Three power devices in a fanless supply must pass their heat to the aluminium side wall. This part carries them there.

- Heat: about 18 W at 100 V mains (estimated).
- The main board and the wall are parallel, 51.9 mm apart. Datum: board face, device plane and the bridge's screw; "up" runs along the board.
- M3 device screws: bridge at 0 up, 19.6 mm off the board; boost switch at 20 up, 29 off; diode at 34 up, 19.6 off. A thin pad lies under them.
- The bridge's leads enter the board with 2.4 mm between them and the device plane. This part is earthed, and along the board live leads need 3 mm to it.
- M3 board screws: 10 and 36 up, 6 mm behind the device plane.
- M3 × 6 wall screws, through 1.5 mm of wall: 3.5 and 38.7 up, 12.6 mm behind.
- No draught here. A second spreader of equal height stands in rising air and should share the stock.
- 30,000 a year, plus as many of the second.

With no draught, the heat has to go through metal into the wall. The part is a 5 mm web with a broad cap on the wall and a foot on the board. Taking 200 W/mK and 28 mm from the bridge's screw to the cap, the web drops 18 × 0.028 / (200 × 0.005 × 0.0545) = 9 K. A 2 mm web would drop 23 K.

The cap is 22 mm wide and 54.5 mm long, which gives about 11 cm² of contact after its rounded edges and screw holes. It is 4.5 mm thick, as much as an M3 × 6 screw reaches after the wall.

The foot steps back 2.5 mm from the device plane. Along the board this leaves 4.9 mm to the bridge's leads, where a straight foot would leave 2.4 mm and miss the 3 mm.

The section is constant, so it is extruded in 6063-T6, sawn, drilled, tapped and anodised. Its four fins serve the second spreader in the rising air; here they come with the shared stock. They are spaced so that the device screws come out between them.

The part in CadQuery (millimetres):

```python
"""Front spreader.

x runs up from the part's lower end, 12 mm below the bridge's screw; y = 0 is the device plane, with the devices toward +y; z = 0 is the board's face.
The places in FRONT and FRONT_SINK_SCREWS count from the case's bottom and front: there the bridge's screw is at 48 and the device plane at 27.
"""

import cadquery as cq

WIDTH = 60
SIDE = WIDTH / 2
WALL_T = 1.5
INSIDE = SIDE - WALL_T
FRONT_SINK_SCREWS = [(14.4, 51.5), (14.4, 86.7)]
M3 = 3
BOARD_T = 1.6
STANDOFF_L = 5
MAIN_X = SIDE - STANDOFF_L - BOARD_T
SPREADER_L, SPREADER_H, WEB_T, CAP_T, CAP_W, FOOT_W, FOOT_H, STEP = 54.5, MAIN_X + INSIDE, 5, 4.5, 20, 7, 9.5, 2.5
FIN_T, FIN_L, FIN_ZS, MOUTH_D = 1.6, 4.5, (15, 25, 31.5, 38), 3.8
DEVICE_Z = 7
DEVICE_HOLE_Z = 19.6
TO_3PF_HOLE_Z = DEVICE_Z + 22
FRONT = (36, 27, FRONT_SINK_SCREWS, (58, 84), (48, 68, 82), (DEVICE_HOLE_Z, TO_3PF_HOLE_Z, DEVICE_HOLE_Z))
FOOT_Y = -STEP - FOOT_W / 2


def outline(corners):
    """A face from corners (u, v), or (u, v, radius) where they are rounded."""
    points = [c[:2] for c in corners]
    sketch = cq.Sketch().polygon(points + points[:1])
    for u, v, r in (c for c in corners if len(c) == 3):
        sketch = sketch.reset().vertices(cq.selectors.NearestToPointSelector((u, v, 0))).fillet(r)
    return sketch.reset()


def spreader_section():
    """Corners (y, z): the devices lie on y = 0, the foot steps back from their leads, the cap lies on the side wall."""
    under = SPREADER_H - CAP_T
    fins = [at for z in reversed(FIN_ZS) for at in ((-WEB_T, z + FIN_T / 2, 0.8), (-WEB_T - FIN_L, z + FIN_T / 2, 0.6), (-WEB_T - FIN_L, z - FIN_T / 2, 0.6), (-WEB_T, z - FIN_T / 2, 0.8))]
    return [(-STEP, 0, 0.4), (-STEP, 3, 0.8), (0, 3 + STEP, 0.8), (0, under, 1), (2, under, 0.5), (2, SPREADER_H, 0.5), (-CAP_W, SPREADER_H, 0.5),
            (-CAP_W, under, 0.5), (-WEB_T - 1.5, under, 1), (-WEB_T - 1.5, under - 4, 1), (-WEB_T, under - 5.5, 1),
            *fins, (-WEB_T, FOOT_H + 2, 1), (-STEP - FOOT_W, FOOT_H, 1), (-STEP - FOOT_W, 0, 0.4)]


def spreader_holes(start, face, wall_screws, feet, devices, hole_zs):
    """Tapped holes: place, way out, depth of the thread."""
    return ([((z - start, y - face, SPREADER_H), (0, 0, 1), 6) for y, z in wall_screws]
            + [((z - start, FOOT_Y, 0), (0, 0, -1), 5.5) for z in feet]
            + [((z - start, 0, up), (0, 1, 0), WEB_T + 1) for z, up in zip(devices, hole_zs)])


bar = cq.Workplane("YZ").placeSketch(outline(spreader_section())).extrude(SPREADER_L)
for at, way, depth in spreader_holes(*FRONT):
    mouth = cq.Workplane(cq.Plane(at, (1, 0, 0), way))
    bar = bar.copyWorkplane(mouth).cskHole(M3, MOUTH_D, 90, depth)
    bar = bar.copyWorkplane(mouth).hole(M3 - 0.5, depth + 1.5)

result = bar
```
